- Closes the top of a wine rack and holds three uprights in place, below a drawer.
- Bay 421 mm wide; x counts from its middle, depth forward from the cabinet's rear face. The back panel fills 0 to 18 mm.
- Uprights below at x = −109.75, 0 and 109.75 mm, each with 8 mm dowels at depths of 96 and 288 mm, in holes 12 mm deep.
- 8 mm dowels, 30 mm long, enter the panels at the ends by 11 mm: at 64 and 256 mm on the left, 96 and 288 mm on the right.
- The drawer runs on its own slides and puts no load here. Its front has no handle. The front's rear face is at 328 mm and it hangs 3 mm below this part, so fingers reach up behind it and need 20 mm.
- A 2 mm oak strip goes on the front edge.
- Indoor air; 600 a year.

The fingers set the depth. The board ends at 305 mm, and at 307 with its oak strip, so 21 mm is left behind the drawer front. The front dowel holes still have 13 mm of wood ahead of them.

Nothing is stored on the part, so the joints set its thickness. In 18 mm oak-veneered plywood, the uprights' 12 mm holes leave 6 mm above them, and the dowels in the ends have 5 mm of wood on each side. Those end holes are 20 mm deep, for the 19 mm of dowel left over and some glue.

The router bores the underside and cuts the outline in one setting, which keeps the three uprights parallel. The ends are bored next, and lacquer follows the edging.

The part in FreeCAD (millimetres):

```python
"""Wine cap."""

import FreeCAD as App
import Part
from FreeCAD import Vector

WIDTH = 910
HANDS = LEFT, RIGHT = -1, 1
T, THICK = 18, 25
IN_X = WIDTH / 2 - THICK
BAY_W = IN_X - T / 2
BAY_X = (IN_X + T / 2) / 2
DOWEL_D = 8
FACE_HOLE = 12
EDGE_HOLE = 20
ROW_Y = {LEFT: (-256, -64), RIGHT: (-288, -96)}  # dowels at the left and right ends; depths forward are negative y
COLUMNS = 4
CAP_D = 305  # leaves room for fingers behind the drawer front
CELL_W = (BAY_W - (COLUMNS - 1) * T) / COLUMNS
CELL_X = [-IN_X + CELL_W / 2 + k * (CELL_W + T) for k in range(COLUMNS)]
UPRIGHT_X = [x + (CELL_W + T) / 2 for x in CELL_X[:-1]]

shelf = Part.makeBox(BAY_W, CAP_D - T, T, Vector(-BAY_W / 2, -CAP_D, 0))
dowels = [
    Part.makeCylinder(
        DOWEL_D / 2, EDGE_HOLE, Vector(hand * BAY_W / 2, y, T / 2), Vector(-hand, 0, 0)
    )
    for hand in HANDS
    for y in ROW_Y[hand]
]
upright_dowels = [
    Part.makeCylinder(DOWEL_D / 2, FACE_HOLE, Vector(x + BAY_X, y, 0))
    for x in UPRIGHT_X
    for y in ROW_Y[RIGHT]
]
cap = shelf.cut(dowels + upright_dowels)

result = cap
Part.show(result)
```
